Each of three sliding carriages has to interrupt a fork light barrier when it comes home. Heights are from the base of the beam that the carriage runs on; distances outward are from the beam's mid-plane.

The carriage's side face is 31 mm out and spans 47 to 62 mm in height. It has two M3 threads, 16 mm apart and 54.5 mm up, 6 mm deep. The fork's gap runs from 29.3 to 34.3 mm out, is open at the top at 43 mm and closed at 33 mm. The light must stay blocked while the carriage is anywhere within 5 mm either side of the sensor, so that a carriage pushed against its buffer still knows that it is home. There is no load but vibration. Glue mist is about. 300 a year.

The side face at 31 mm lines up with the fork's gap, so a flat plate does the job with no fold. At 1.5 mm thick it occupies 31 to 32.5 mm and leaves 1.7 mm to one side of the fork and 1.8 mm to the other.

The tongue decides the rest. Blocking 5 mm either way needs at least 10 mm of width; 15 mm leaves 2.5 mm spare at each end. It reaches down to 36 mm, which puts 7 mm inside the fork and keeps 3 mm off its floor.

Above, the plate widens to 30 mm for two 3.4 mm holes at 16 mm pitch. This wide part starts at 48 mm, 5 mm over the fork, and ends at 60 mm, below the carriage's top.

It is laser-cut from stainless steel 304, which needs no coating against the mist, and tumbled to take off the edges.

CAD program (CadQuery, mm):

```python
"""Home flag. x runs along the beam; y is height, with y = 0 at 48 mm above the beam's base; z points outward from the carriage's side face, 31 mm from the beam's mid-plane."""

import cadquery as cq

CLEAR = {3: 3.4, 4: 4.5, 5: 5.5, 6: 6.6}
FLAG = (30, 24, 1.5)
FLAG_PITCH = 16
FLAG_Z = 48
SIDE_HOLES_Z = 54.5


w, h, t = FLAG
flag = (
    cq.Workplane("XY")
    .polyline([
        (w / 4, -h / 2), (w / 4, 0), (w / 2, 0), (w / 2, h / 2),
        (-w / 2, h / 2), (-w / 2, 0), (-w / 4, 0), (-w / 4, -h / 2),
    ])
    .close()
    .extrude(t)
    .edges("|Z and (not >Y)").fillet(1)
    .edges("|Z and >Y").fillet(2)
    .faces(">Z").workplane(origin=(0, SIDE_HOLES_Z - FLAG_Z, 0))
    .rarray(FLAG_PITCH, 1, 2, 1)
    .hole(CLEAR[3])
)

result = flag
```
